On the main shaft of a sewing machine, two eccentrics each drive a bronze strap. I need the part that keeps the strap from running off the open end of its eccentric.

Take the eccentric's centre as datum. Its journal is 36 mm in diameter and 13 mm wide, and its steel end face may be drilled and tapped. The 15 mm shaft passes through 8 mm off that centre. The strap's ring is 36 mm inside, 46 mm outside and 11 mm wide, and it slides 1 mm each way as it works. Side thrust is light. Everything turns at 1,200 r/min in oil mist. Another strap runs close by, so nothing may stand more than 4 mm off the eccentric's end face. We need 600 a year.

The part only has to overlap the strap's ring and stay thin, so a flat disc will do. I laser-cut it from 3 mm DC01 sheet, which leaves about 1 mm of the 4 mm free.

At 44 mm diameter it laps the ring by 4 mm all round and stays inside the ring's 46 mm outside. The shaft's hole is 16 mm, set 8 mm off centre, which gives 0.5 mm of air round the shaft. Between that hole and the rim 6 mm of metal remains at the narrowest place.

Two M3 countersunk screws hold it, since any raised head would use up the gap to the next strap. They sit 7 mm from the centre on the side away from the shaft, 8 mm to either side, where the eccentric has most metal to tap. Two screws also keep the off-centre hole in line with the shaft.

CAD program (OpenSCAD, mm):

```openscad
// Guide disc.

$fn = 96;

LOOP_THROW = 8;
LOOP_ECCENTRIC = 36;
CLEAR = [[2.5, 2.9], [3, 3.4], [4, 4.5], [5, 5.5], [6, 6.6], [8, 9]];

DISC_SCREWS = [[7, 8], [7, -8]];

thickness = 3;
eps = 0.01;

// Through hole with a 90 degree countersink, going down from z = 0
module csk_hole(diameter, csk_diameter, depth) {
    translate([0, 0, -depth - eps])
        cylinder(d = diameter, h = depth + 2 * eps);
    translate([0, 0, -csk_diameter / 2])
        cylinder(r1 = 0, r2 = csk_diameter / 2 + eps, h = csk_diameter / 2 + eps);
}

module guide_disc() {
    d = 3; // Countersunk screw M3x8
    difference() {
        linear_extrude(thickness)
            difference() {
                circle(d = LOOP_ECCENTRIC + 8);
                translate([-LOOP_THROW, 0])
                    circle(d = 16);
            }
        for (p = DISC_SCREWS)
            translate([p.x, p.y, thickness])
                csk_hole(lookup(d, CLEAR), 2.24 * d, thickness);
    }
}

guide_disc();
```
